In a draw-out breaker's control terminal strip, this part joins a panel wire under an M3 screw to a sliding blade on the breaker, at up to 6 A. It sits on the front of an insulator between barriers 8 mm apart; the blade's upper face lies 54.5 mm below the screw's axis, and contact is wanted 34 mm behind the seat. The insulator has a 4.8 mm hole behind the screw and ends 48.5 mm below it. A second insulator is screwed on 0.8 mm in front of it, from 10 mm below the screw down to the foot. The blade is 2.8 mm wide between ribs 3.5 mm apart and slides 46 mm forward, away from the contact. 69,000 a year.

With 69,000 a year a progressive die pays, and it can make terminal, conductor and spring from one strip of 0.8 mm brass, silvered afterwards. The head is 7.4 x 10 mm, which fits between the barriers. Sheet of 0.8 mm is too thin for a thread, so a collar is drawn 1 mm out of it and gives the M3 screw 1.8 mm.

From there a 2.2 mm wide strip runs down the insulator, turns under its foot and reaches back to the blade, clear of the ribs. That turn has an inner radius of 1 mm, which starts 0.2 mm below the foot; the 2 mm of the other bends would start 0.8 mm above it, and the insulator's edge would cut about 0.15 mm into the strip. Its 1.76 mm² carries 6 A at 3.4 A/mm². The tip dips 4 mm to a short flat and turns up again, so the returning blade slides under it. The two insulators hold the strip between them down to the foot, so only the tail bends, at about 0.7 N/mm over 35 mm. The shape shown is the fitted one, so the free tail must be formed lower; its contact force is still to be tested.

The part in OpenSCAD (millimetres):

```openscad
// Rear contact, drawn from the whole product's origin: Y points back and Z up, the seat is at Y = 58 and the screw's axis at X = 0, Z = 426.5.

$fn = 96;
eps = 0.01;

REAR_TIER_Y = 58;
TIER_FOOT = 378;
REAR_ROW_Z = 426.5;
CONTACT_T = 0.8;
CONTACT_W = 2.2;
WIPE_AT = [84, 372];
STAGGER = 8;  // this contact touches its blade so much further back than its neighbours do, for creepage and room for the wiring under the blades

function polar(r, angle, about = [0, 0]) = about + r * [cos(angle), sin(angle)];

function bearing(a, b) = atan2(b[1] - a[1], b[0] - a[0]);

function reversed(list) = [for (i = [len(list) - 1 : -1 : 0]) list[i]];

// The arc of radius r that rounds a corner, where a line at bearing "before" turns by "turn".
function corner(point, before, turn, r, steps = 24) =
    let (side = 90 * sign(turn),
         centre = polar(r / cos(turn / 2), before + turn / 2 + side, point))
    [for (i = [0 : steps]) polar(r, before - side + turn * i / steps, centre)];

// The section of bent sheet: thickness t to the left of the line through the points, inner radii r, one for each bend.
module bent(points, t, r) {
    last = len(points) - 1;
    ways = [for (i = [0 : last - 1]) bearing(points[i], points[i + 1])];
    near = [for (i = [1 : last - 1])
        let (turn = ways[i] - ways[i - 1])
        each corner(points[i], ways[i - 1], turn, r[i - 1] + (turn > 0 ? t : 0))];
    far = [for (i = [1 : last - 1])
        let (turn = ways[i] - ways[i - 1],
             point = polar(t / cos(turn / 2), ways[i - 1] + turn / 2 + 90, points[i]))
        each corner(point, ways[i - 1], turn, r[i - 1] + (turn < 0 ? t : 0))];
    polygon(concat(
        [points[0]], near, [points[last]],
        [polar(t, ways[last - 1] + 90, points[last])],
        reversed(far),
        [polar(t, ways[0] + 90, points[0])]
    ));
}

// A tapped terminal plate whose tail springs on the breaker's blade.
module control_contact(face, screw_z, stagger = 0) {
    wipe_y = WIPE_AT[0] + stagger;
    wipe_z = WIPE_AT[1];
    front = face - CONTACT_T;
    knee = TIER_FOOT - 2;

    difference() {
        union() {
            rotate([90, 0, 90])
                linear_extrude(CONTACT_W, center = true)
                    bent([
                        [front, screw_z],
                        [front, knee],
                        [wipe_y - 6, knee],
                        [wipe_y - 1.5, wipe_z],
                        [wipe_y + 1.5, wipe_z],
                        [wipe_y + 5, wipe_z + 2]
                    ], CONTACT_T, [1, 2, 2, 2]);  // the first bend starts below the insulator's foot, clear of its edge
            translate([-7.4 / 2, front, screw_z - 0.5 - 10 / 2])
                cube([7.4, CONTACT_T, 10]);
            translate([0, front + CONTACT_T / 2, screw_z])
                rotate([-90, 0, 0])
                    cylinder(d = 3 + CONTACT_T, h = CONTACT_T / 2 + 1);
        }
        translate([0, front - eps, screw_z])
            rotate([-90, 0, 0])
                cylinder(d = 3, h = CONTACT_T + 1 + 2 * eps);
    }
}

control_contact(REAR_TIER_Y, REAR_ROW_Z, STAGGER);
```
